On top of a 115 V motor, this part houses the wiring: a run capacitor of 58 x 30 mm, 44 high, with a screw tab, a terminal strip of 30 x 16 x 14 mm with screws 40 mm apart, and the earth connection.

The datum is a point on the frame's top flat, on its centre line, 18.5 mm ahead of the rear edge; x runs rearward. The frame has M4 threads at (±10.2, ±7), each in a bare spot 8.5 mm across and 0.3 mm deep, and a 10 mm hole for the leads at (0, 5). A 1.5 mm rubber gasket between must be squeezed to 1.2 mm. Behind the rear edge, a fan cover stands 3.5 mm above the flat.

The supply enters from the rear through an M16 x 1.5 gland. A lid with its own gasket closes the top, with M3 screws on a 65 mm square. Box and lid may rise 78 mm. Exposed metal must be earthed; dust and oil mist stay out. 6,000 a year.

The box must conduct to earth and carry posts, threads and a gland, so I die-cast it in A380. It is coated, then faced, drilled and tapped.

- It is 75.5 mm square, wider than the space on the frame. A foot of 35 x 29 mm stands on the flat and lifts the underside to 4.5 mm, 1 mm clear of the fan cover.
- Four 7 mm bosses pass through the gasket into the frame's bare spots. They stop the squeeze at 1.2 mm and, cut bare themselves, carry the earth. The screw seats are bare too.
- The floor is 2.5 mm thick, with its top at 7 mm. The capacitor then ends at 51 mm, below the rim at 52.2 mm.
- Behind the gland the wall grows to about 6 mm, four turns of thread. The plain wall would give one and a half.
- Three posts hold the strip and the capacitor's tab. The earth screw has a thicker post of its own, faced bare, and holds nothing but the earth wire.

CAD program (CadQuery, mm):

```python
"""Terminal box."""

from math import radians, tan
import cadquery as cq

SKIM = 0.3
DRAFT = 1
CORE_DRAFT = 2.5
CLEAR = {3: 3.4, 4: 4.5, 5: 5.5}
EARTH_WASHER = (4.3, 9, 0.8)
BOX_W = 75.5
BOX_R = 4
BOX_UNDER = 4.5
BOX_TOP = 52.2
BOX_WALL = 2.5
BOX_FLOOR = BOX_UNDER + BOX_WALL
FOOT, LEAD_AT, LEAD_HOLE, SHORT_THREAD = (35, 29), (0, 5), 10, 8.5
SQUEEZED = 1.2
FOOT_BOSS = 7
EARTH_AT, EARTH_TOP, SPOT, SCREW_SEAT = (-29.5, 12), 31, 8.5, SQUEEZED + BOX_WALL - SKIM
BOX_SCREWS = [(x, y) for x in (-10.2, 10.2) for y in (-7, 7)]
LID_SCREWS = [(x, y) for x in (-32.5, 32.5) for y in (-32.5, 32.5)]
POST_TOP = 17
STRIP_SCREWS, TAB_AT = [(-20, 21), (20, 21)], (24, 9)
GLAND, GLAND_Y, GLAND_Z = 16, 16, 40  # in the rear wall, so that the supply runs along the strip


def slope(angle):
    return tan(radians(angle))


GLAND_SEAT = cq.Plane(
    origin=(BOX_W / 2 - (BOX_TOP - GLAND_Z) * slope(DRAFT), GLAND_Y, GLAND_Z),
    xDir=(0, 1, 0),
    normal=(1, 0, -slope(DRAFT)),
)


def turned(profile):
    return cq.Workplane("XZ").polyline(profile).close().revolve(360, (0, 0, 0), (0, 1, 0))


def drilled_through(points, d, z0, z1):
    return cq.Workplane("XY", origin=(0, 0, z0)).pushPoints(points).circle(d / 2).extrude(z1 - z0)


def drafted(d, tip, root, angle=CORE_DRAFT):
    """A cast boss or core pin, d across at its tip."""
    return turned([(0, tip), (d / 2, tip), (d / 2 + abs(tip - root) * slope(angle), root), (0, root)])


def tapered(outline, root, tip, angle, radius=0):
    """A cast wall or core that has the outline at its root and draft toward its tip."""
    part = cq.Workplane("XY", origin=(0, 0, root)).placeSketch(outline).extrude(tip - root, taper=angle)
    if radius:
        part = part.faces(">Z" if tip > root else "<Z").edges().fillet(radius)
    return part


def tap_drill(d, depth):
    """Core diameter and drilled depth of a blind ISO coarse thread."""
    pitch = {3: 0.5, 4: 0.7, 5: 0.8, 6: 1}[d]
    return d - pitch, depth + 2 * pitch


def tapped(d, depth):
    core, deep = tap_drill(d, depth)
    return turned([
        (0, 0.5),
        (d / 2, 0.5),
        (d / 2, -depth),
        (core / 2, -depth),
        (core / 2, -deep),
        (0, -deep - core / 2 * slope(31)),
    ])


POSTS = [*STRIP_SCREWS, TAB_AT]


def pad_outline(length, width, inset=0):
    return cq.Sketch().rect(length - 2 * inset, width - 2 * inset).vertices().fillet(BOX_R - inset)


def box_room(wall, pad):
    return (
        cq.Sketch()
        .rect(BOX_W - 2 * wall, BOX_W - 2 * wall)
        .rarray(BOX_W, BOX_W, 2, 2)
        .rect(2 * pad, 2 * pad, mode="s")
        .reset()
        .vertices()
        .fillet(3)
    )


def box_casting():
    box = tapered(pad_outline(BOX_W, BOX_W), BOX_TOP + SKIM, BOX_UNDER, DRAFT, 1.5)
    box = box.union(tapered(pad_outline(*FOOT), BOX_UNDER, SQUEEZED, CORE_DRAFT))
    for x, y in BOX_SCREWS:
        box = box.union(drafted(FOOT_BOSS, -2 * SKIM, SQUEEZED).translate((x, y, 0)))
    gland_pad = tapered(pad_outline(14, 2 * GLAND), BOX_UNDER, BOX_TOP + 1, DRAFT).translate(
        (BOX_W / 2, GLAND_Y + 4, 0)
    )
    room = tapered(box_room(BOX_WALL - 0.3, 9.3), BOX_TOP + SKIM, BOX_FLOOR, 1.4, 1)
    box = box.cut(room.cut(gland_pad))
    box = box.cut(tapered(pad_outline(*FOOT, inset=BOX_WALL), BOX_FLOOR, SQUEEZED + BOX_WALL, 4, 0.5))
    post = cq.Sketch().rect(11.6, 9.4).vertices().fillet(1)
    box = box.union(
        tapered(post, BOX_FLOOR, EARTH_TOP + SKIM, 1.4).translate((EARTH_AT[0] - 1, EARTH_AT[1], 0))
    )
    for x, y in POSTS:
        box = box.union(drafted(8, POST_TOP, BOX_FLOOR).translate((x, y, 0)))
    return box


machined = cq.Workplane("XY", origin=(0, 0, -SKIM)).box(
    2 * BOX_W, 2 * BOX_W, BOX_TOP + SKIM, centered=(True, True, False)
)
box = box_casting().intersect(machined)
box = box.cut(drilled_through([EARTH_AT], EARTH_WASHER[1] + 1, EARTH_TOP, BOX_TOP))
box = box.cut(drilled_through([LEAD_AT], LEAD_HOLE, -1, BOX_FLOOR))
box = box.cut(drilled_through(BOX_SCREWS, CLEAR[4], -1, BOX_FLOOR))
box = box.cut(drilled_through(BOX_SCREWS, SPOT, SCREW_SEAT, BOX_FLOOR))
for x, y in LID_SCREWS:
    box = box.cut(tapped(3, SHORT_THREAD).translate((x, y, BOX_TOP)))
for at in [(*EARTH_AT, EARTH_TOP), *((*at, POST_TOP) for at in POSTS)]:
    box = box.cut(tapped(4, SHORT_THREAD).translate(at))
# M16 x 1.5, EN 60423
box = box.cut(cq.Workplane(GLAND_SEAT).circle(GLAND / 2).extrude(-8))

result = box
```
